A walking toy needs a belly compartment for four AA cells (14.5 × 50.5 mm) side by side at 15 mm pitch, 100,000 a year. Take the middle of the row as zero, with heights from the lower face of the slots, 1.6 mm high, in the side walls of the toy's two-part shell. They lie at the four places where the shell's opening crosses those walls, and reach 1.3 past its edge; the walls stand 43 mm apart inside, cut away for the cells to a height of 12.6 from 30.9 forward to 30.9 back, and the shell's floor lies 0.3 to 0.7 below the slots. The opening, which runs on into two side covers, is 67 mm wide from 33 forward to 32 back and tapers to 26 mm at 48 forward and 36 back. The cells' axes lie 3.4 mm up, their contacts are 0.3 mm plates 14.4 high (three are 27 wide; the two at the front corners are 12 wide, with 2.6 mm tags that rise through the roof 19 off the middle), and below comes a 1.5 mm door with a 16 mm wide tongue at the back and an M2.5 screw 34.6 forward, opened often. It also carries a slide switch 42.5 forward (screws 15 apart) and, 28 mm up, a 2.5 mm sliding plate with 5.6 mm slots at 10 forward and 18 back, which moves 3 mm each way.

Everything here hangs on one ABS moulding with 1.5 mm walls. Along the bay's two sides, bay and rim lie so close that they would run together into a band 3.2 mm thick and 4 high, which would sink and take over four times as long to cool. So a groove 0.8 mm wide and 4 deep is cored into the door's seat there, against the rim; it leaves walls of 0.9 and 1.5 mm. A flange, 1.5 mm thick, lies in the shell's slots and over its floor, so the closing shells hold the box without screws.

The bay is 60.2 by 57.8 mm at its roof and 15 deep, with half a degree of draft. Ribs 3 mm wide part the contacts, and wider lips on them form slots into which each plate is pushed.

A self-cut thread would wear out with the door screw, so its boss takes a brass insert, set from inside against a shoulder; pulling on the door only seats it harder. At the back the tongue rests on a ledge. A window above the ledge lets the mould form it without a slide.

Two posts on the roof guide the sliding plate on 5.4 mm journals. They're hollow from the bay side, which keeps their walls near 1.5 mm and avoids sink marks up to the last 5 mm below the journals. There, round the screw holes, the wall is 2.9 mm and may sink a little.

The part in CadQuery (millimetres):

```python
"""Battery box. The brief's zero is x = 0, y = 62, z = 63; forward is -y, up is +z, and the toy's left is +x."""

import math
import cadquery as cq

WALL, DRAFT, RIB_DRAFT = 1.5, 1, 0.6
PLAY, LEAD = 0.2, 0.3  # between moulded pieces that move; the chamfer that leads a peg into its bore
JOURNAL = 5.4
SHOULDER_D = 8
SMALL_PILOT = 1.75
PLATE = 2.5  # the sliding plate
SLIDE_PEG = (84, 91)
SLIDE_POSTS = (52, 80)
TORSO_X = 23
CELL_PITCH = 15
CELLS = (62, 66.4)  # the middle of the row
BAY_X, BAY_Y, BAY_ROOF = 30.1, 28.9, 74
DOOR_Z = 57.5
DOOR_Y = (23.4, 92.7)
DOOR_TONGUE = (16, 2.8)
RIM_X, RIM_Y, RIM_Z = 33.4, (14, 97.8), 55.8
RIM_END_X, RIM_SIDE_Y = 13, (28.5, 94.6)  # the rim narrows at both ends, between the legs
FLANGE_Z, FLANGE_OUT = 63, 1.3
DOOR_SCREW_Y, INSERT_Z, INSERT_D, INSERT_LENGTH = 27.4, 64.5, 3.5, 4
SWITCH_Y, SWITCH_SCREWS, SWITCH_TRAVEL = 19.5, 7.5, 3
STRIP = 0.3
CONTACT_WIDTH = 12
TAG_WIDTH = 2.6
TAG_X = 3.5


def peg(at, d, start, end, draft=0):
    """A round boss, pin or hole."""
    high = abs(end - start)
    base = cq.Vector(*at, start), cq.Vector(0, 0, end - start)
    if draft:
        solid = cq.Solid.makeCone(d / 2, d / 2 - high * math.tan(math.radians(draft)), high, *base)
    else:
        solid = cq.Solid.makeCylinder(d / 2, high, *base)
    return cq.Workplane(obj=solid)


def bar(u, v, start, end, draft=RIB_DRAFT):
    """A rib or a pocket that covers the spans u and v at its start."""
    return (
        cq.Workplane("XY", origin=(sum(u) / 2, sum(v) / 2, start))
        .rect(abs(u[1] - u[0]), abs(v[1] - v[0]))
        .extrude(end - start, taper=draft)
    )


def span(middle, size):
    return middle - size / 2, middle + size / 2


def pilot(at, d, mouth, floor):
    """A cored hole for a tapping screw, of that diameter half way down."""
    return peg(at, d + abs(floor - mouth) * math.tan(math.radians(RIB_DRAFT)), mouth, floor, RIB_DRAFT)


BAY_DRAFT = 0.5
BAY_FLOOR = DOOR_Z + WALL
TERMINAL_X = 1.5 * CELL_PITCH - TAG_X  # the contacts' tags rise inside the shell


def both_sides(half):
    """An outline that is alike either side of x = 0, from one half."""
    return [*half, *((-x, y) for x, y in half[::-1] if x)]


RIM = [(RIM_END_X, RIM_Y[0]), (RIM_X, RIM_SIDE_Y[0]), (RIM_X, RIM_SIDE_Y[1]), (RIM_END_X, RIM_Y[1])]
RIM_CORNER = 2


def rim(grow, start, end):
    """The rim's outline with round corners, so much larger all round, drawn out from start to end."""
    return (
        cq.Workplane("XY", origin=(0, 0, start))
        .polyline(both_sides(RIM))
        .close()
        .offset2D(-RIM_CORNER)
        .offset2D(RIM_CORNER + grow)
        .extrude(end - start, taper=RIB_DRAFT)
    )


def bay(inset=0):
    """The room for the cells, so much larger all round; it widens toward the door."""
    flare = (BAY_ROOF - BAY_FLOOR) * math.tan(math.radians(BAY_DRAFT))
    outline = cq.Workplane("XY", origin=(0, CELLS[0], BAY_FLOOR)).rect(2 * (BAY_X + flare), 2 * (BAY_Y + flare))
    if inset:
        outline = outline.offset2D(inset)
    return outline.extrude(BAY_ROOF + inset - BAY_FLOOR, taper=BAY_DRAFT)


def tongue_window():
    """Lets the mould form the ledge that holds the door's tongue."""
    return bar(span(0, DOOR_TONGUE[0] + 3), (DOOR_Y[1] + 0.3, RIM_Y[1] - WALL + 0.1), FLANGE_Z + WALL, DOOR_Z - 0.1, 0.5)


def post_core(y):
    return peg((0, y), SHOULDER_D - 2 * WALL, BAY_ROOF, SLIDE_PEG[1] - 6.5, DRAFT)


top, roof = FLANGE_Z + WALL, BAY_ROOF + WALL

part = (
    rim(FLANGE_OUT, FLANGE_Z, top)
    .union(rim(0, FLANGE_Z, RIM_Z))
    .cut(rim(-WALL, RIM_Z, FLANGE_Z))
    .union(bay(WALL))
)

# a groove parts the bay's sides from the rim, as one thick band would sink; only the end walls run out to the rim
for side in (-1, 1):
    part = part.cut(bar(span(side * (RIM_X - WALL - 0.45), 0.75), span(CELLS[0], 2 * BAY_Y + 1), BAY_FLOOR, FLANGE_Z))
for end in (-1, 1):
    part = part.union(
        bar(span(0, 2 * RIM_X - 2), (CELLS[0] + end * BAY_Y, CELLS[0] + end * (BAY_Y + WALL + 0.3)), FLANGE_Z, BAY_FLOOR)
    )
part = (
    part.cut(bay())
    .union(bar(span(0, DOOR_TONGUE[0]), (DOOR_Y[1] + 0.5, RIM_Y[1] - 1), DOOR_Z - 0.1, RIM_Z, DRAFT))
    .cut(tongue_window())
)

# a pocket for each contact: ribs part it from its neighbours, and it slides up behind their lips
for end, joints in ((-1, (-2, -1, 1, 2)), (1, (-2, 0, 2))):
    for x in joints:
        for wide, near, far in ((0, -1, 1), (2.6, STRIP + 0.05, 1.8)):
            across = [
                min(max(v, -BAY_X - 1), BAY_X + 1) for v in span(x * CELL_PITCH, CELL_PITCH - CONTACT_WIDTH + wide)
            ]
            wall = (CELLS[0] + end * (BAY_Y - near), CELLS[0] + end * (BAY_Y - far))
            part = part.union(bar(across, wall, BAY_ROOF, BAY_FLOOR + 1, BAY_DRAFT))
for side in (-1, 1):
    part = part.cut(
        bar(
            span(side * TERMINAL_X, TAG_WIDTH + 0.4),
            (CELLS[0] - BAY_Y - 0.05, CELLS[0] - BAY_Y + 1),
            BAY_ROOF - 0.1,
            roof,
            0,
        )
    )

# stops that stand inside the shell's side walls
for side in (-1, 1):
    part = part.union(bar(span(side * (TORSO_X - WALL - 0.7), 1.2), span(SLIDE_POSTS[0], 10), roof, roof + 2, DRAFT))

# boss of the door's screw; its insert is set from behind, against a shoulder
boss = (0, DOOR_SCREW_Y)
part = (
    part.union(peg(boss, 8.4, FLANGE_Z, BAY_FLOOR, DRAFT))
    .cut(peg(boss, INSERT_D, INSERT_Z, INSERT_Z - INSERT_LENGTH))
    .cut(peg(boss, 2.8, BAY_FLOOR, INSERT_Z))
    .cut(peg(boss, 5.4, BAY_FLOOR, BAY_FLOOR + 0.7))
)

# slide switch
part = part.cut(bar(span(0, SWITCH_TRAVEL + 3.6), span(SWITCH_Y, 3.6), FLANGE_Z, top, 0))
for side in (-1, 1):
    at = (side * SWITCH_SCREWS, SWITCH_Y)
    part = part.union(peg(at, 4.4, FLANGE_Z, RIM_Z + 1, DRAFT)).cut(pilot(at, SMALL_PILOT, top, RIM_Z + 2))

# hollow posts of the sliding plate
shoulder, tip = span(SLIDE_PEG[1], PLATE + PLAY)
for y in SLIDE_POSTS:
    part = (
        part.union(peg((0, y), SHOULDER_D, roof, shoulder, DRAFT))
        .union(peg((0, y), JOURNAL, shoulder, tip).faces(">Z").edges().chamfer(LEAD))
        .cut(pilot((0, y), SMALL_PILOT, tip, tip - 6.6))
        .cut(post_core(y))
    )

result = part
```
